At the motor end of a slide, the table needs a hard stop on each side that also locates the bearing block behind the end wall. Taking the wall's front face and the stop's axis as datum, the table's flat aluminium end must halt 33.5 mm in front; it is solid from 6 mm inward to 13 mm outward, and from 6 mm below to 11 mm above the axis. The wall is die-cast aluminium, 4 mm thick, with a reamed 6 mm hole, and the block against its back has a 6 mm hole 7 mm deep. The motor can push with 221 N, all of it on one stop at worst, and 4,000 are needed a year.

The whole load is a push along one axis, so a plain stepped pin in pure compression does the job. I turn it from stainless 303 and grind the seats.

The front is 10 mm in diameter, which stays within the table's solid face on every side, and 33.5 mm long. Its shoulder rests on the wall over a ring between 6 and 10 mm. At 221 N that ring presses the casting with 221/50 = 4.4 MPa.

Behind the shoulder come two seats. The first, 4 mm long and 0.03 mm oversize, is pressed into the wall. The second, 5 mm long and 0.02 mm undersize, slips into the block and locates it, so no separate dowels are needed. It ends 2 mm short of the hole's bottom. Chamfers of 0.3 mm lead the pin in and keep a sharp edge off the table.

The part in CadQuery (millimetres):

```python
"""Stopper pin. Its shoulder lies on z = 0; below are the seat that is pressed into the wall and the pilot."""

import cadquery as cq

STROKE, OVERRUN = 600, 3
MID_STROKE = 395
TRAVEL = (MID_STROKE - STROKE / 2 - OVERRUN, MID_STROKE + STROKE / 2 + OVERRUN)
BODY_X, BODY_L = 37, 720
TABLE_L = 110
PIN_D = 10
PIN_SPIGOT_D = 6
PIN_PILOT_L = 5
PRESS, SLIP = 0.03, 0.02  # interference and clearance of ground seats in reamed holes
DRIVE_LEDGE_L = 33.5
END_WALL = 4
LEAD_IN = 0.3
JOINT_X = BODY_X + BODY_L
WALL_X = JOINT_X + DRIVE_LEDGE_L - END_WALL
PIN_L = WALL_X - TRAVEL[1] - TABLE_L / 2


def turned(profile):
    """A solid of revolution about z from (radius, z) corners."""
    return cq.Workplane("XZ").polyline(profile).close().revolve(360, (0, 0, 0), (0, 1, 0))


r, seat, pilot, end = PIN_D / 2, (PIN_SPIGOT_D + PRESS) / 2, (PIN_SPIGOT_D - SLIP) / 2, -END_WALL - PIN_PILOT_L

result = turned([(0, end), (pilot - LEAD_IN, end), (pilot, end + LEAD_IN), (pilot, -END_WALL), (seat, -END_WALL), (seat, 0), (r, 0), (r, PIN_L - LEAD_IN),
               (r - LEAD_IN, PIN_L), (0, PIN_L)])
```
